- Fills the end of a 600 V winding in a resin-buried transformer coil, so that the outermost turns can't slip and live metal ends well short of the coil's end.
- The winding is a rectangular ring, 18 mm thick all round. Its inside measures 193 x 121 mm with corners of radius 26.5, its outside 229 x 157 mm with corners of 44.5.
- Inside it lies a 1 mm insulating layer, then an earthed foil that ends level with the winding. That layer will be made as tall as winding and packing together. On one side 3 mm are left between layer and ring: there the winding's taped start tab rises past the upper packing, and the foil's earthing tail, bare and 20 mm wide, runs down inside the layer and out past the lower one.
- Surface path from winding to foil: 14 mm at least.
- From the winding's end to the steel clamp there are 30 mm, which supporting blocks must share.
- Class 180 °C; soaked in varnish, then buried.
- Needed: 1800 a year.

The ring has to follow the winding's section exactly, or the end turns would have a step to slide into. I wind it in place from aramid strip, beside the conductor. It then takes the winding's shape and corner radii by itself, with no tool for a rectangular ring, and varnish bonds it to the turns. Aramid also stands the 180 °C class.

The free choice is the height, and I take 10 mm. A leakage path must climb 10 mm, cross the 1 mm layer and descend 10 mm to the foil: 21 mm against the 14 required. A 6 mm ring would give only 13. At the foil's tail the way back along the layer is missing: 10 mm down the ring, 3 across the room beside it and 1 across the layer make 14, with nothing to spare, and only 11 if the winding is pulled tight onto the layer there. So the tail must be taped too, from the foil's edge, 10 mm up inside the layer, to 10 mm below the coil, which adds 10 mm to the path. Ten also leaves 20 of the 30 mm to the clamp for the supporting blocks.

The model, in CadQuery:

```python
"""Primary packing."""

import cadquery as cq

LEG_W = 70
STACK = 132
PACKING_H = 10
BAR_T = 3
TAB_T = 3
TAIL_T = 1
PRIMARY = (25.5, 43.5, 2 * BAR_T, TAIL_T + TAB_T)
layer = PRIMARY
height = PACKING_H

inner, outer, right, left = layer


def rounded_block(build):
    return (
        cq.Workplane("XY")
        .box(STACK + 2 * build + right + left, LEG_W + 2 * build, height)
        .edges("|Z")
        .fillet(build + 1)
    )


ring = rounded_block(outer).cut(rounded_block(inner)).translate(((right - left) / 2, 0, 0))

result = ring
```
